The cast base of a floor-standing robot has a cable room that is open underneath, and this part closes it. The round opening is 358 mm across, in a flat sole 404 mm square. Eight M5 threads, 10 deep, lie on a 378 mm circle around it, the first at 22.5° from the robot's long axis. A gasket of NBR rubber goes between, 18 mm wide, 1 mm thick as cut and 0.8 mm thick when squeezed. The floor plate is 12.7 mm below the sole, and screw heads 2.8 mm high must fit in that gap too. Metal dust and splashed coolant get under there; the only load is the squeeze of the gasket. The part comes off for service, once the robot is lifted off its floor plate, and we need 300 a year.

This is a wide, lightly loaded lid in a low gap, so a flat disc does the job, given enough screws. I cut it by laser from 3 mm mild steel and paint it against splashes. Between the screws the sheet alone must press the gasket. With only the eight that the base has threads for, they would be about 145 mm apart, and it couldn't. The squeeze takes about 1 MPa, or 18 N on each millimetre of the rim, and under that an 18 mm strip of the sheet would bow 18 × 145⁴ / (384 × 210,000 × 42) = 2.3 mm, where the gasket has 0.2 mm to give. The rest of the disc helps, but nowhere near tenfold, so coolant could get in midway between screws. The cover therefore has sixteen holes, eight of them midway between the base's threads. To match, I ask the base's designer for eight more M5 threads, 10 deep, on the same circle, and the gasket's designer for eight more 5.5 mm holes. At 74 mm apart the bow is 0.16 mm, and the gasket stays pressed all round. Steel is three times as stiff as aluminium at the same thickness, and its 2.9 kg sits at floor level, where it costs the robot nothing.

The disc is 396 mm across. That covers the opening by 19 mm all round and stays 4 mm inside the sole's sides. Sixteen plain 5.5 mm holes match the base's eight threads and the eight that I ask for. Gasket, sheet and screw heads add up to 0.8 + 3.0 + 2.8 = 6.6 mm, which leaves 6 mm above the floor plate. No bends or ribs are needed, so the laser makes the whole shape.

The model, in build123d:

```python
"""Bottom cover. Its face on the gasket is z = 0, and z points down to the floor plate; SOLE is placed in the base's own frame, z up from the floor plate."""

import math
from collections import namedtuple
from build123d import *

STOCK = 3  # here it only carries the hole cutters past the sheet
SHEET_T = 3.04
PAD_T = 12.7
CELLAR_COVER_D = 396
CLEARANCE = {3: 3.4, 4: 4.5, 5: 5.5, 6: 6.6, 8: 9, 10: 11, 16: 18}


def polar(r, angle):
    return r * math.cos(math.radians(angle)), r * math.sin(math.radians(angle))


def circle_of(pcd, count, start=0):
    return [polar(pcd / 2, start + k * 360 / count) for k in range(count)]


def face_z(z, way, x=0, y=0):
    return Plane((x, y, z), (1, 0, 0), (0, 0, way))


SOLE = face_z(PAD_T, -1)
Taps = namedtuple("Taps", "face points size depth")
CELLAR_TAPS = Taps(SOLE, circle_of(CELLAR_COVER_D - 18, 16, 22.5), 5, 10)  # close enough for the sheet to press the gasket between them


def rod(face, d, start, end, mode=Mode.ADD, points=((0, 0),)):
    """Cylinders on a face, between two heights above it."""
    with BuildSketch(face.offset(start)) as section:
        with Locations(*points):
            Circle(d / 2)
    extrude(section.sketch, end - start, face.z_dir, mode=mode)


def bore(face, d, depth, points=((0, 0),), above=STOCK + 1):
    rod(face, d, -depth, above, Mode.SUBTRACT, points)


t = SHEET_T

with BuildPart() as cover:
    rod(Plane.XY, CELLAR_COVER_D, 0, t)
    bore(Plane.XY, CLEARANCE[5], 0, CELLAR_TAPS.points)

result = cover.part
```
